Each end of a drum pedal's drive chain is held by one of these, so 60,000 are needed a year. The same piece must serve at both ends. It is fixed by an M4 screw, the datum. On the cam it lies on a flat, with an 8 mm screw head on top; under the footboard's toe it hangs from a boss 8.1 mm wide at its end, with the screw from below. The chain's end link is 4.8 mm wide and 6 mm high and turns on a 2.3 mm pin. On the cam, that pin's axis lies 13.5 mm ahead of the screw and 6.4 mm above the flat. The pull is 203 N in hard playing and returns with every stroke, for millions of strokes. At the toe it leans 16 to 37° from square to the seat.

A pull mostly square to the seat, 13.5 mm ahead of the screw, makes this a small bracket in bending, and fatigue governs it. I stamp it from 2 mm DC01 steel in a progressive die and chrome it: a U with two ears that reach forward to the pin.

The U is 14.4 mm wide outside. Inside, that leaves 8.4 mm of flat between the 1 mm bend radii, enough for the 8 mm screw head on the cam and the 8.1 mm boss at the toe. The link is much narrower, so each ear is joggled inward by 2.7 mm at 45°. The ears then stand 5 mm apart and the pin stays short.

Where each ear leaves the base it runs out in a 2 mm radius, because the stress peaks there: an estimated 272 MPa, close to what this soft steel stands in fatigue and still to be tested. The holes are 4.3 mm for the screw and 2.4 mm for the pin.

The part in CadQuery (millimetres):

```python
"""Chain anchor."""

import cadquery as cq
from math import radians, tan

INNER_W = 4.8
ANCHOR_T = 2
ANCHOR_W = 14.4
ANCHOR_R = 1
ANCHOR_BASE = (-6, 4.5)
ANCHOR_H = 10
ANCHOR_PIN = (13.5, 6.4)
EAR_ROOT_R = 2  # each ear runs out of the base in a radius
JOGGLE_X, JOGGLE_ANGLE, EYE_R, PIN_GRIP = ANCHOR_BASE[1] + EAR_ROOT_R, 45, 3.2, INNER_W + 0.2 + 2 * ANCHOR_T  # the ears close in on the chain's end link
JOGGLE = (ANCHOR_W - PIN_GRIP) / 2
ANCHOR_HOLE, PIN_HOLE = 4.3, 2.4


def mirrored(half):
    """An outline from its half on one side of the y axis."""
    return [*half, *((-x, y, *r) for x, y, *r in reversed(half))]


def outline(corners):
    """A sketch through the corners (x, y) or (x, y, radius)."""
    points = [c[:2] for c in corners]
    sketch = cq.Sketch().polygon([*points, points[0]])
    for x, y, *radius in corners:
        if radius:
            corner = cq.selectors.NearestToPointSelector((x, y, 0))
            sketch = sketch.reset().vertices(corner).fillet(radius[0])
    return sketch.reset()


EAR_FOOT, EAR_END = ANCHOR_PIN[1] - EYE_R, ANCHOR_PIN[0] + EYE_R
ANCHOR_EAR = [(ANCHOR_BASE[0], 0), (ANCHOR_BASE[1], 0), (ANCHOR_BASE[1], EAR_FOOT, EAR_ROOT_R), (EAR_END, EAR_FOOT, EYE_R - 0.2),
              (EAR_END, EAR_FOOT + 2 * EYE_R - 0.3, EYE_R - 0.2), (ANCHOR_BASE[1], ANCHOR_H), (ANCHOR_BASE[0], ANCHOR_H, 4)]


def make_anchor():
    inner, outer, fold_end = ANCHOR_W / 2 - ANCHOR_T, ANCHOR_W / 2, ANCHOR_BASE[1] + EAR_ROOT_R / 2
    section = mirrored([(outer, 0, ANCHOR_R + ANCHOR_T), (outer, ANCHOR_H), (inner, ANCHOR_H), (inner, ANCHOR_T, ANCHOR_R)])
    base = (
        cq.Workplane("YZ", origin=(ANCHOR_BASE[0], 0, 0))
        .placeSketch(outline(section))
        .extrude(fold_end - ANCHOR_BASE[0])
    )

    # the joggled ears, with concentric bends on both sides of the sheet
    miter = ANCHOR_T / 2 * tan(radians(JOGGLE_ANGLE / 2))
    joggle_end = JOGGLE_X + JOGGLE / tan(radians(JOGGLE_ANGLE))
    strip = [
        (fold_end, inner),
        (JOGGLE_X - miter, inner, ANCHOR_R),
        (joggle_end - miter, inner - JOGGLE, ANCHOR_R + ANCHOR_T),
        (EAR_END + 1, inner - JOGGLE),
        (EAR_END + 1, outer - JOGGLE),
        (joggle_end + miter, outer - JOGGLE, ANCHOR_R),
        (JOGGLE_X + miter, outer, ANCHOR_R + ANCHOR_T),
        (fold_end, outer),
    ]
    ear = cq.Workplane("XY").placeSketch(outline(strip)).extrude(ANCHOR_H)

    side = cq.Workplane("XZ").placeSketch(outline(ANCHOR_EAR)).extrude(ANCHOR_W, both=True)
    screw_hole = cq.Workplane("XY").circle(ANCHOR_HOLE / 2).extrude(ANCHOR_H, both=True)
    pin_hole = cq.Workplane("XZ").moveTo(*ANCHOR_PIN).circle(PIN_HOLE / 2).extrude(ANCHOR_W, both=True)
    return (
        base.union(ear)
        .union(ear.mirror("XZ"))
        .intersect(side)
        .cut(screw_hole)
        .cut(pin_hole)
    )


result = make_anchor()
```
